- Holds two motors and their encoder boards in a small robot, and shuts the battery into its pocket behind.
- From the axle centre, in mm: x along the axle, y rearward, z up.
- Rear shell: posts end at y = 25, at x, z = (±26, −10), (±30, 14).
- Battery: front face y = 27.5, 53 × 34, centred on z = 11.
- Motors: 20 across, y = 0. One spans x = 5.5 to 30.5 at z = −11, the other x = −5.5 to −30.5 at z = 11. Each has a 10 mm tail boss and must not slide toward the middle.
- Encoder boards: 1 thick, upright, at x = −3 to −2 and 2 to 3 on those heights; 6 mm tenons end at y = 24.9. Their infrared sensors look along x, through a slotted disc, toward the motor's tail, and should see a dark surface there.
- Gear-case ears: screws at (35.5, 0, 17), (−35.5, 0, 21.2). A pull can shift them 0.4 mm along x.
- Front cover: screws at (14, 0, 11), (−14, 0, −11).

Everything here hangs between y = 0 and the battery, so a plate at y = 23.5 to 25 with features on both faces does it in one ABS moulding. It is 78 mm wide.

Carbon black in the ABS keeps the surface behind the encoder slots dark to infrared.

For each motor, one wall cradles the can. A second stands behind the can's end round the tail boss, and stops the motor from sliding inward. Pairs of ribs with funnelled tips guide each encoder board into its slot in the plate.

The four front screws need posts about 24 mm tall. They are cored from behind, which keeps the plastic even in thickness and leaves 1 mm below each pilot hole. A 0.4 mm shift of an ear loads its post with about 6 N. That is 6 × 23.5 / 12.2 mm³ = 12 MPa at the root, which ABS bears.

Three ribs, 2.5 mm high, carry the battery. Two more stiffen the front.

The part in CadQuery (millimetres):

```python
"""Drive frame. Carries the cover, the encoder boards and the gear cases' upper ears, and shuts the cell in its pocket."""

import itertools
import math
import cadquery as cq

WALL, RIB, DRAFT = 1.5, 1.2, 0.6
PILOT = 1.8
CLEAR = 2.4
BOSS_D = 4.6
BOARD = 1
CELL = (53, 6, 34)  # pouch 603450, with its protection board at one end
MOTOR_AT = cq.Vector(0, -11)
MOTOR_D = 20
MOTOR_L = 25
MOTOR_TAIL = 10
MOTOR_Z = 30.5
CRADLE_Z = 20
EARS = (17, -21.2)
EAR_Z = 35.5
EAR_SCREWS = [(s * EAR_Z, s * y) for s in (1, -1) for y in EARS]
ENCODER_BOARD_Z = -3
FRAME_Y = 23.5
FRAME_SCREWS = [(s * x, z) for s in (-1, 1) for x, z in ((26, -10), (30, 14))]
COVER_SCREWS = [(s * 14, s * 11) for s in (-1, 1)]
FRAME_POSTS = COVER_SCREWS + [(x, z) for x, z in EAR_SCREWS if z > 0]
FRAME_BACK, CELL_RISE = FRAME_Y + WALL, 2.5
CELL_Y = FRAME_BACK + CELL_RISE
TENON, ENCODER_HALF = 6, 7
GUIDE_W, GUIDE_PLAY, GUIDE_FUNNEL = 2.5, 0.1, 1.2
X = cq.Vector(1, 0, 0)
Y = cq.Vector(0, 1, 0)


def slope(degrees):
    return math.tan(math.radians(degrees))


def pin(start, way, length, d, draft=DRAFT):
    """A round feature, d across at its start, that widens by its draft."""
    return cq.Solid.makeCone(d / 2, d / 2 + length * slope(draft), length, cq.Vector(start), way)


def blade(start, way, length, w, h, draft=DRAFT):
    """A rib or block, w (along x) by h at its start, that widens by its draft."""
    grow = 2 * length * slope(draft)
    return (
        cq.Workplane(cq.Plane(origin=start, xDir=X, normal=way))
        .rect(w, h)
        .workplane(offset=length)
        .rect(w + grow, h + grow)
        .loft()
    )


def both_halves(half):
    return half + [(-x, y) for x, y in half[::-1]]


def pilot(at, way, depth):
    return pin(cq.Vector(at) - way, way, depth + 1, PILOT, -DRAFT)


def saddles(y):
    """Walls that stand on a plate at y, back both motors and keep them in their cradles, and the seats cut in them. Those of frame and cover bear on each other."""
    walls, seats = [], []
    can_end = MOTOR_Z - MOTOR_L
    for s in (-1, 1):
        for x, high, d in ((CRADLE_Z - 1.2, 10, MOTOR_D), (can_end - 0.85, 13.2, MOTOR_TAIL)):
            walls.append(blade((s * x, 0, s * MOTOR_AT.y), Y, y + 0.5, 1.1, high))
            seats.append(cq.Solid.makeCylinder((d + 0.3) / 2, 3, cq.Vector(s * x - 1.5, 0, s * MOTOR_AT.y), X))
    return walls, seats


def board_guides(y, high):
    """Pairs of ribs on a plate at y, that stand each encoder board upright. Their tips make a funnel."""
    ribs = []
    for s, side, edge in itertools.product((-1, 1), repeat=3):
        x = s * (ENCODER_BOARD_Z + BOARD / 2) + side * ((BOARD + GUIDE_PLAY) / 2 + high * slope(0.5))
        z = s * MOTOR_AT.y + edge * (ENCODER_HALF - 1)
        rib = blade((x + side * GUIDE_W / 2, y - high, z), Y, high + 0.5, GUIDE_W, 1, 0.5)
        funnel = (
            cq.Workplane("XY", origin=(x, y - high, z))
            .polyline([
                (side * (GUIDE_FUNNEL + 0.5), -1),
                (-side * 0.5, 2 * GUIDE_FUNNEL + 1),
                (-side * 0.5, -1),
            ])
            .close()
            .extrude(2, both=True)
        )
        ribs.append(rib.cut(funnel))
    return ribs


def plate_holes():
    """Mortises for the encoder boards, and windows."""
    mortises = (
        cq.Workplane("XZ", origin=(0, FRAME_Y, 0))
        .pushPoints([(s * (ENCODER_BOARD_Z + BOARD / 2), s * MOTOR_AT.y) for s in (-1, 1)])
        .rect(BOARD + 0.2, TENON + 0.3)
        .extrude(-WALL)
    )
    windows = (
        cq.Workplane("XZ", origin=(0, FRAME_Y, 0))
        .pushPoints([(s * 12.75, s * -7.5) for s in (-1, 1)])
        .rect(9.5, 9)
        .extrude(-WALL)
        .edges("|Y")
        .fillet(1.5)
    )
    return [mortises, windows]


walls, seats = saddles(FRAME_Y)
frame = (
    cq.Workplane("XZ", origin=(0, FRAME_Y, 0))
    .polyline(both_halves([(39, 25), (39, 13), (32, 8), (32, -8.5), (24, -16.8), (10, -18.3)]))
    .close()
    .extrude(-WALL)
    .edges("|Y")
    .fillet(1)
)
screw_holes = (
    cq.Workplane("XZ", origin=(0, FRAME_Y, 0))
    .pushPoints(FRAME_SCREWS)
    .circle(CLEAR / 2)
    .extrude(-WALL)
)
for hole in plate_holes() + [screw_holes]:
    frame = frame.cut(hole)

ribs = [blade((0, FRAME_Y - 4, z), Y, 4.5, 49, 1) for z in (0, 23.5)]
ribs += [blade((0, CELL_Y, z), -Y, CELL_RISE + 0.5, CELL[0] - 6, RIB) for z in (-1.5, 15.5, 22)]  # the cell lies on these
posts = [pin((x, 0, z), Y, FRAME_Y + 0.5, BOSS_D) for x, z in FRAME_POSTS]
for feature in walls + board_guides(FRAME_Y, 13) + ribs + posts:
    frame = frame.union(feature)

pilots = [pilot((x, 0, z), Y, 10) for x, z in FRAME_POSTS]
cores = [pin((x, 11, z), Y, 15, 2.2) for x, z in FRAME_POSTS]
for hole in seats + pilots + cores:
    frame = frame.cut(hole)

result = frame
```
